This is the fixed body of a closed ball screw axis. Sizes in mm, from the foot's centre at the motor end: x along, y across, z up.
- Bed: twelve M5 screws from above, at y ±34, x 25 to 525, pitch 100.
- A block closes each end, 590 apart: M4 screws at y ±34.5, z 7.5 and 30; 4 mm dowels at y ±28.5, z 24.5. Each upper screw pulls 670 N at peak thrust.
- Two hardened guide bars, 5 wide, 8.9 high, inner faces at y ±24.5, centred on z 14.5. One takes 530 N down, the other 186 N up.
- The carriage is 47 wide from z 8 to 47.5, then 35 wide to z 63.5. The flange of its ball nut is 48 in diameter about z 41, with flats at z 21 and 61.
- A 50 wide steel strip covers the opening at z 62.5, over magnets 2.5 x 1.5 at y ±21.25.
- Sensor brackets slide along the side on M3 nuts at z 57.5.
- Mass 3.5 kg at most; 2,000 a year.

The body is about 0.96 dm³, which is 2.6 kg in aluminium and 7.5 kg in steel, so it is extruded 6063-T6. The carriage's neck needs an open top, and an open section needs no hollow die.

Up to z 36 the side walls are 16.5 mm thick, because guide bars, bed screws and end threads all load them. Above that they carry only strip and sensors, so 3 mm is enough. The step leaves a ledge for the bed screws' heads.

The bars' seats are milled on all three faces with the base on its finished foot, so the guide starts out nearly parallel to the bed. They are 9 mm high, which leaves 0.05 mm of adhesive on each flank. A bar can sit that far off, so the ball grooves are ground in place after bonding, with the base on its foot again.

The mouth is 37 mm wide: 1 mm clear of the neck on each side, with 6.5 mm of lip under each edge of the strip. The side slots are 5.8 mm high inside, so a 5.5 mm nut can't turn. Dowel holes are 3.98 mm for a press fit.

The part in build123d (millimetres):

```python
"""Base."""

from build123d import *

PITCH = {3: 0.5, 4: 0.7, 5: 0.8, 6: 1}
CLEAR = {3: 3.4, 4: 4.5, 5: 5.5}
END_THREAD = 10
LENGTH, FOOT_Y, WAIST_Y, TOP_Y, LEDGE_Z, BAND_Z, TOP_Z = 590, 41, 27.5, 28.5, 36, 52.5, 62.5
FLUTE_Z = (9.5, 22.5)
EDGE_BREAK = 0.4  # along the foot, and on the four corners that stand proud of the blocks
INNER_Y, FLOOR_Z, MOUTH_Y, HAUNCH_Z = 24.5, 7, 18.5, (48, 59)
SLOT_Z, SLOT_MOUTH, SLOT_ROOM, SLOT_LIP, SLOT_DEPTH = 57.5, 3.5, 5.8, 1.5, 5  # takes ISO 4032 M3 nuts
MAGNET_Y, MAGNET_W, MAGNET_H = 21.25, 2.5, 1.5
FOOT_HOLES = [(25 + 100 * i, s * 34) for i in range(6) for s in (-1, 1)]  # M5; low heads (DIN 7984) pass under the brackets
END_HOLES = [(s * 34.5, z) for s in (-1, 1) for z in (7.5, 30)]
PIN_HOLES = [(s * 28.5, 24.5) for s in (-1, 1)]  # ISO 2338 dowels put both blocks on the axis of the guide
PIN_DEPTH = 10
PIN_TIGHT = 3.98
RACE_Z = 14.5
RAIL_W = 5
RAIL_H = 9
DOWN = (Align.CENTER, Align.CENTER, Align.MAX)
PLUS_X = Rot(0, 90, 0)
MINUS_X = Rot(0, -90, 0)


def mirrored(half):
    """A whole section from its +y half."""
    return half + [(-y, *rest) for y, *rest in reversed(half)]


def on_x(x, points, way):
    return [Pos(x, y, z) * way for y, z in points]


def on_z(z, points, way=Rot()):
    return [Pos(x, y, z) * way for x, y in points]


def drill(places, d, depth):
    with Locations(*places):
        Cylinder(d / 2, depth, align=DOWN, mode=Mode.SUBTRACT)


def tap(places, d, depth):
    drill(places, d, depth)
    drill(places, d - PITCH[d], depth + 3 * PITCH[d])


def base_section(stock=0):
    with BuildSketch() as section:
        Polygon(*mirrored([
            (FOOT_Y - EDGE_BREAK - stock, -stock), (FOOT_Y, EDGE_BREAK),
            (FOOT_Y, FLUTE_Z[0]), (FOOT_Y - 1, FLUTE_Z[0]), (FOOT_Y - 1, FLUTE_Z[1]), (FOOT_Y, FLUTE_Z[1]),
            (FOOT_Y, LEDGE_Z - 1.5), (FOOT_Y - 1.5, LEDGE_Z), (WAIST_Y, LEDGE_Z), (WAIST_Y, BAND_Z), (TOP_Y, BAND_Z),
            (TOP_Y, TOP_Z - 0.5), (TOP_Y - 0.5, TOP_Z), (MOUTH_Y, TOP_Z), (MOUTH_Y, HAUNCH_Z[1]), (INNER_Y, HAUNCH_Z[0]),
            (INNER_Y, FLOOR_Z)]), align=None)
        with Locations((TOP_Y - (SLOT_LIP + SLOT_DEPTH) / 2, SLOT_Z)):
            Rectangle(SLOT_DEPTH - SLOT_LIP, SLOT_ROOM, mode=Mode.SUBTRACT)
        with Locations((TOP_Y, SLOT_Z)):
            Rectangle(2 * SLOT_LIP, SLOT_MOUTH, mode=Mode.SUBTRACT)
        with Locations((MAGNET_Y, TOP_Z)):
            Rectangle(MAGNET_W + 0.2, 2 * MAGNET_H, mode=Mode.SUBTRACT)
        fillet([v for v in section.vertices() if 0 < v.X < FOOT_Y - 2 and v.Y < TOP_Z - MAGNET_H], 0.4)
        with Locations((INNER_Y, RACE_Z)):  # raceway seat, milled on all three faces
            Rectangle(2 * (RAIL_W - stock), RAIL_H - 2 * stock, mode=Mode.SUBTRACT)
        split(bisect_by=Plane.YZ)
        mirror(about=Plane.YZ)
    return section.sketch


with BuildPart() as base:
    with BuildSketch(Plane.YZ):
        add(base_section())
    extrude(amount=LENGTH)
    with BuildSketch() as plan:
        Rectangle(LENGTH, 2 * FOOT_Y, align=(Align.MIN, Align.CENTER))
        chamfer(plan.vertices(), EDGE_BREAK)
    extrude(amount=TOP_Z, mode=Mode.INTERSECT)
    drill(on_z(LEDGE_Z, FOOT_HOLES), CLEAR[5], LEDGE_Z)
    tap(on_x(0, END_HOLES, MINUS_X) + on_x(LENGTH, END_HOLES, PLUS_X), 4, END_THREAD)
    drill(on_x(0, PIN_HOLES, MINUS_X) + on_x(LENGTH, PIN_HOLES, PLUS_X), PIN_TIGHT, PIN_DEPTH)

result = base.part
```
